Your part is the face layer of a cast epoxy stator, one on each side, 3,000 a year. It covers twelve flat coils and keeps their copper from the magnets that spin past.

Dimensions are from the stator's axis. The magnet faces stand 10 mm apart and the coils are 7.6 mm thick, midway between them; at least 0.9 mm of air must remain on each side. The drum turning round the stator has a bore of 200 mm. Inside radius 45.5 mm the face must stay open for wire joints.

Each coil has a wedge-shaped eye centred at radius 72 mm, 21.6 mm long, 2.7 mm wide at the inner end and 14.2 mm at the outer, with 1.5 mm corners. Mould pins pass through the eyes to place the coils. The winding can reach 175 °C, and the layer is cast on with the resin.

Between coil and magnet there are 1.2 mm, of which 0.9 must stay air. I take 0.2 mm for the skin and leave 1.0 mm. Bare casting resin that thin would be easy to chip or crack; woven glass laminate gives an insulating layer of known thickness, and its hot grade suits the winding.

The outside is 197 mm, which keeps 1.5 mm from the turning drum. The 91 mm opening leaves the joints free. Twelve windows match the coils' eyes exactly, so the mould's pins go through skin and coil together and hold both in line. After casting, the windows stay open and let air pass through the stator.

Everything is a flat outline in thin sheet, so it is laser cut, with no drilling that would lift the glass at the edges.

CAD program (build123d, mm):

```python
"""Stator skin. Glass laminate over one face of the coils. The mould's pins place the coils through its windows, where air passes afterwards."""

import math
from build123d import *

LEAD_ANGLE = 135
STATOR_D, SKIN_T = 197, 0.2
TROUGH_D = 91
COILS, COIL_R, COIL_EYE, COIL_LEG, COIL_GAP, COIL_CORNER = 12, 72, 21.6, 13.5, 2.1, 1.5
COIL_STEP = 360 / COILS


def polar(r, angle, z=0):
    return Vector(r * math.cos(math.radians(angle)), r * math.sin(math.radians(angle)), z)


def coil_eye(grown=0):
    """The wedge that a coil is wound on, about its middle."""
    half = math.radians(COIL_STEP / 2)
    inner, outer = ((COIL_R + x) * math.tan(half) - (COIL_LEG + COIL_GAP / 2) / math.cos(half) for x in (-COIL_EYE / 2, COIL_EYE / 2))
    with BuildSketch() as eye:
        Polygon((-COIL_EYE / 2, -inner), (COIL_EYE / 2, -outer), (COIL_EYE / 2, outer), (-COIL_EYE / 2, inner), align=None)
        fillet(eye.vertices(), COIL_CORNER)
        if grown:
            offset(amount=grown)
    return eye.sketch


COIL_ANGLES = [LEAD_ANGLE + (k - 1) * COIL_STEP for k in range(COILS)]
COIL_PLACES = [Location(polar(COIL_R, a), (0, 0, a)) for a in COIL_ANGLES]

eye = coil_eye()
with BuildPart() as part:
    with BuildSketch():
        Circle(STATOR_D / 2)
        Circle(TROUGH_D / 2, mode=Mode.SUBTRACT)
        with Locations(*COIL_PLACES):
            add(eye, mode=Mode.SUBTRACT)
    extrude(amount=SKIN_T)

result = part.part
```
